A motor shaft points down into a greased gear room and carries a keyed pinion. A washer under the shaft's end screw must clamp the pinion against the shaft's shoulder.

- Pinion: bore Ø22, opening to Ø23 at its chamfer; the keyway reaches 13.8 mm from the axis. The shaft ends 1 mm inside the pinion's end face, so it gives no support.
- Screw: M6 button head, Ø11.4 and 3.3 mm high, tightened to about 5 kN.
- The room's floor is 8 mm below the pinion's end face under the screw, and 7 mm below it on the side away from the mating gear, from 9 mm off the shaft's axis.
- The mating gear comes within 21 mm of the shaft's axis and reaches 2 mm below that face.
- 300 a year.

The washer has to bridge the bore, so bending settles it. The screw head presses at a mean radius of 4.5 mm and the pinion supports it from 11.5 mm. Across one radial section that gives 5000 × 7 / 2π = 5600 N mm. At Ø32 and 3.04 mm thick the section modulus is 12.7 × 3.04² / 6 = 19.6 mm³, and the stress about 285 MPa. Mild steel would yield, so the washer is toughened 42CrMo4.

A thicker washer would soon meet the floor: this one and the screw head take 6.3 of the 8 mm under the screw. Ø32 covers the keyway and stays 5 mm clear of the mating gear.

It is a flat ring with a 6.6 mm hole, laser-cut from sheet, tumbled and blackened.

The model, in build123d:

```python
"""Pinion washer."""

from build123d import *

CLEAR = {3: 3.4, 4: 4.5, 5: 5.5, 6: 6.6, 8: 9, 10: 11}
PINION_WASHER_T = 3.04  # thick and of toughened steel, as it bridges the pinion's bore
END_WASHER_D = 32


def half_section(rows):
    """Radius and height of each corner, with the chamfers drawn."""
    points = []
    for k, row in enumerate(rows):
        here = Vector(row[0] / 2, row[1])
        for other in (rows[k - 1], rows[(k + 1) % len(rows)]) if len(row) > 2 else (None,):
            point = here + (Vector(other[0] / 2, other[1]) - here).normalized() * row[2] if other else here
            points.append((point.X, point.Y))
    return points


def revolved(rows):
    with BuildPart() as body:
        with BuildSketch(Plane.XZ):
            Polygon(*half_section(rows), align=None)
        revolve(axis=Axis.Z)
    return body.part


def sleeve(bore, d, low, high):
    return revolved([(bore, low), (d, low), (d, high), (bore, high)])


with BuildPart() as washer:
    add(sleeve(CLEAR[6], END_WASHER_D, 0, PINION_WASHER_T))

result = washer.part
```
